A round horn turns a servo's shaft movement into the pull of a helicopter's control links, which fasten in 1.6 mm holes on arms between 7 and 9 mm. It fits a spline of 25 V-shaped teeth, 5.9 mm over the tips, 5.36 mm at the root and 3.7 mm long, and an M3 screw with a head 5.3 mm across and 1.8 mm high holds it down. Taking the top of the spline as zero, the servo's fixed boss ends at -4.1 mm. The horn carries 1.35 N·m at stall, up to 182 N at one hole, outdoors and under vibration. 20,000 a year.

The fine spline has to be formed inside the part, so I mould it in PA6-GF30, with a splined pin in the mould. The hub is 9.4 mm across, which leaves about 1.7 mm of resin outside the spline, and ends 0.3 mm above the fixed boss. The torque puts 1,350 / 2.8 = 480 N on the 25 flanks, about 22 MPa.

The disc is 21 mm across and 2 mm thick, so a link pin presses with 182 / (1.6 x 2) = 57 MPa. Twelve holes stand in four groups of three, at 7.4 and 8.3 mm, and give two arm lengths in several directions.

The screw clamps a 1.3 mm floor against the end of the spline. Its head sits in a 5.9 mm well inside a raised collar. The collar stands in a shallow moat, and eight small gussets tie it to the disc.

The model, in CadQuery:

```python
"""Horn. The foot of its hub is at z = 0, 3.8 mm below the top of the spline.
spline_top_z, horn_top_z, hub_z and horn_seat_z are heights above the servo's base."""

import math
import cadquery as cq

horn_screw_d = 3
spline_d, spline_root_d, spline_count, spline_land = 5.9, 5.36, 25, 0.08
spline_top_z = 43
horn_d, horn_t, horn_r, horn_top_z, hub_d, hub_z = 21, 2, 0.3, 45.7, 9.4, 39.2
collar_d, collar_h, well_d, horn_seat_z = 7.3, 0.6, 5.9, 44.3
link_hole_d, hole_groups, inner_hole_r, outer_hole_r, outer_hole_angle = 1.6, 4, 7.4, 8.3, 25
gussets, gusset_r, gusset_t, moat_d, moat_depth = 8, 4.9, 0.5, 9.4, 0.4


def polar(r, angle):
    return r * math.cos(angle), r * math.sin(angle)


def spline_groove(at=0):
    """Corners of one V groove of the output spline, about the direction at."""
    half, tip_land, root_land = math.pi / spline_count, spline_land / spline_d, spline_land / spline_root_d
    corners = [(spline_d, tip_land - half), (spline_root_d, -root_land), (spline_root_d, root_land), (spline_d, half - tip_land)]
    return [polar(d / 2, at + angle) for d, angle in corners]


def spline_outline():
    corners = [corner for k in range(spline_count) for corner in spline_groove(2 * math.pi * k / spline_count)]
    return cq.Workplane("XY").polyline(corners).close()


def section(*corners):
    """Half of a round piece, as radius and height."""
    return cq.Workplane("XZ").polyline(corners).close()


def make_horn():
    top, seat = horn_top_z - hub_z, horn_seat_z - hub_z
    horn = section(
        (0, 0), (hub_d / 2 - 0.1, 0), (hub_d / 2, top - horn_t), (horn_d / 2, top - horn_t), (horn_d / 2 - 0.03, top),
        (collar_d / 2, top), (collar_d / 2 - 0.05, top + collar_h), (well_d / 2, top + collar_h), (well_d / 2 - 0.05, seat), (0, seat),
    ).revolve(360, (0, 0), (0, 1))
    # Foot and root of the hub, and the upper rim of the disc
    horn = (
        horn.edges("%CIRCLE")
        .filter(lambda e: hub_d / 2 - 0.2 < e.radius() < horn_d / 2 - 0.01)
        .fillet(horn_r)
    )

    # The collar stands in a shallow moat, which its gussets bridge
    moat_z = top - moat_depth
    moat = section(
        (collar_d / 2, top), (collar_d / 2 + 0.05, moat_z), (moat_d / 2 - 0.2, moat_z), (moat_d / 2, top)
    ).revolve(360, (0, 0), (0, 1))
    horn = horn.cut(moat)
    gusset = section(
        (collar_d / 2 - 0.2, moat_z), (gusset_r, moat_z), (gusset_r, top), (collar_d / 2 - 0.2, top + collar_h)
    ).extrude(gusset_t / 2, both=True)
    for k in range(gussets):
        horn = horn.union(gusset.rotate((0, 0, 0), (0, 0, 1), 360 * k / gussets))

    for radius, angle in ((inner_hole_r, 0), (outer_hole_r, outer_hole_angle), (outer_hole_r, -outer_hole_angle)):
        holes = (
            cq.Workplane("XY", origin=(0, 0, top))
            .polarArray(radius, angle, 360, hole_groups)
            .circle(link_hole_d / 2)
            .extrude(-horn_t)
        )
        horn = horn.cut(holes)

    # Socket for the Futaba 25T spline
    horn = horn.cut(spline_outline().extrude(spline_top_z - hub_z))
    horn = horn.cut(cq.Workplane(obj=cq.Solid.makeCone(spline_d / 2 + 0.1, spline_root_d / 2 - 0.1, 0.45)))
    return horn.cut(cq.Workplane("XY").circle(horn_screw_d / 2 + 0.1).extrude(top))


result = make_horn()
```
